Two sides of a printer's heated chamber need a clear wall through which the job can be seen. The wall stands in horizontal grooves 3.8 mm wide and 4 mm deep, whose floors are 726 mm apart. Upright corner strips hold its side edges in channels with a 3.5 mm gap; the channel floors are 334.5 mm apart. The chamber warms from 20 to 45 °C, and the aluminium frame grows less than plastic does. With the wall in place, an assembler must still pass four button-head screws, 11.1 mm across the head, through it with a key. Their axes cross the wall at 30° to its normal, 127.3 mm to each side of the middle and 686 and 710 mm above the lower groove's floor. Yearly need: 4,000.

Heat decides the size. In acrylic, 70×10⁻⁶ × 25 K gives 1.3 mm of growth over the height and 0.6 mm over the width. The panel is therefore 724.5 × 333.5 mm, with 1.5 mm and 1 mm to spare, and has no fixing holes that would pin it.

Clear acrylic, 3 mm thick, slides freely in both the grooves and the channels. Laser cutting needs no tooling and leaves a clean edge. The corners have a 4 mm radius, which leads the strips on as they are pushed down over the edges.

Each screw gets a slot 16 mm wide and 12.5 mm high. A head 11.1 mm across, passing at 30°, takes up about 11.1/cos 30° + 3 × tan 30° = 14.5 mm of the width, so a round hole to suit the height would be too small.

CAD program (OpenSCAD, mm):

```openscad
// Side panel.

$fn = 96;

TOWER_R = 198.25;
BOARD = 6;
RING_T = 9;
PANEL_T = 3;
FOOT_H = 19;
BASE_H = 140;
CHAMBER_H = 718;
FLOOR_TOP = FOOT_H + BOARD;
DECK_Z = FLOOR_TOP + BASE_H;
DECK_TOP = DECK_Z + BOARD;
CHAMBER_Z = DECK_TOP + RING_T;
TOP_CLAMPS = [862, 886];
RING_LONG = 182;
RING_SHORT = 241;
GROOVE_IN = 6;
GROOVE_DEEP = 4;
WALL_LONG = RING_LONG - GROOVE_IN;
WALL_SHORT = RING_SHORT - GROOVE_IN;
STRIP_ROOT = 2.5;
STRIP_H = CHAMBER_H - 1.5;  // plastics grow more than the towers when the chamber is warm
PANEL_H = STRIP_H + 2 * GROOVE_DEEP;
PANEL_CORNER = 4;
KEY_SLOT = [16, 12.5];  // in the side panels, for the screws that clamp the top to the towers
COS30 = cos(30);

// Half the length of a side of a three-fold hexagon, from its own and its neighbours' distance to the centre.
function half_side(own, other) = (other - own / 2) / COS30;

half_width = half_side(WALL_LONG, WALL_SHORT);
slots = [for (s = [-1, 1], z = TOP_CLAMPS) [s * half_side(WALL_LONG, TOWER_R), z - CHAMBER_Z + GROOVE_DEEP]];

module rounded_rectangle(width, height, r) {
    offset(r = r)
        translate([-width / 2 + r, r])
            square([width - 2 * r, height - 2 * r]);
}

module slot(size) {
    hull()
        for (s = [-1, 1])
            translate([s * (size[0] - size[1]) / 2, 0])
                circle(d = size[1]);
}

module panel() {
    linear_extrude(height = PANEL_T)
        difference() {
            rounded_rectangle(2 * (half_width - STRIP_ROOT - 0.5), PANEL_H, PANEL_CORNER);
            for (at = slots)
                translate(at)
                    slot(KEY_SLOT);
        }
}

panel();
```
